- A hand-drawn spring bolt that locks a vehicle's drop gate.
- It slides through a hollow gate post, a channel whose open back lets in the spring, sleeve and clip. Datum: the post's inner face, where the hand pulls. The post's 2 mm walls lie at 0 to 2 and 62 to 64 mm, with 10.3 mm holes.
- It locks into a fixed plate at 71 to 77 mm, through an 11.5 mm hole.
- Inside the post, a spring of 13.6 mm bore pushes on a loose sleeve (10.2 mm bore), whose end at 52 mm must drive the bolt outward. The sleeve stops the draw at 11 mm.
- Spring force: about 10 N locked, 15 N drawn.
- Side load at the plate: 1,200 N.
- Worked with gloves, in mud and rain, and must not seize.
- 800 a year.

Paint would wear off a sliding bolt and rust would jam it, so I turn it from 303 stainless, which also machines freely.

The shank is 10 mm. Outside the post it bends at 1,200 x 10 / 98 = 122 MPa. A groove for a clip, 8 mm across, is the weak spot at about 200 MPa, near yield. The shank ends at 79 mm, 2 mm past the plate, with a tapered tip to find the hole. Drawn 11 mm, it clears the plate by 3 mm.

The bolt has to go in from the hand side, so nothing on the shank may be thicker than 10 mm. A standard clip in that groove, at 52 mm, takes the sleeve's push.

At the hand end, an 18 mm collar forms the shoulder that stops on the post. Behind it, an 8 mm neck, 16 mm long, leads to a 22 mm knob. Two gloved fingers hook in behind the knob.

CAD program (build123d, mm):

```python
"""Gate bolt. A spring bolt. Two fingers hook into the neck behind its knob. z = 0 is its shoulder."""

from build123d import *

BOLT_D = 10
BOLT_L = 79
BOLT_CLIP = 52
KNOB_D, KNOB_T, NECK_D, NECK_Z = 22, 7, 8, (-19, -3)


def outline(*points):
    with BuildSketch() as shape:
        Polygon(*points, align=None)
    return shape.sketch


def stepped(*rows):
    """Half the section of a round piece, from (diameter, z) rows, to be revolved about z."""
    return Plane.XZ * outline(*((d / 2, z) for d, z in rows))


CLIP_D, CLIP_GROOVE = 8, 1.1  # DIN 6799

(knob, collar), end = NECK_Z, NECK_Z[0] - KNOB_T
with BuildPart() as part:
    revolve(stepped((0, end), (KNOB_D - 4, end), (KNOB_D, end + 2), (KNOB_D, knob), (NECK_D, knob), (NECK_D, collar), (KNOB_D - 4, collar), (KNOB_D - 4, 0), (BOLT_D, 0),
                    (BOLT_D, BOLT_CLIP), (CLIP_D, BOLT_CLIP), (CLIP_D, BOLT_CLIP + CLIP_GROOVE), (BOLT_D, BOLT_CLIP + CLIP_GROOVE), (BOLT_D, BOLT_L - 1.5), (BOLT_D - 3, BOLT_L), (0, BOLT_L)))

result = part.part
```
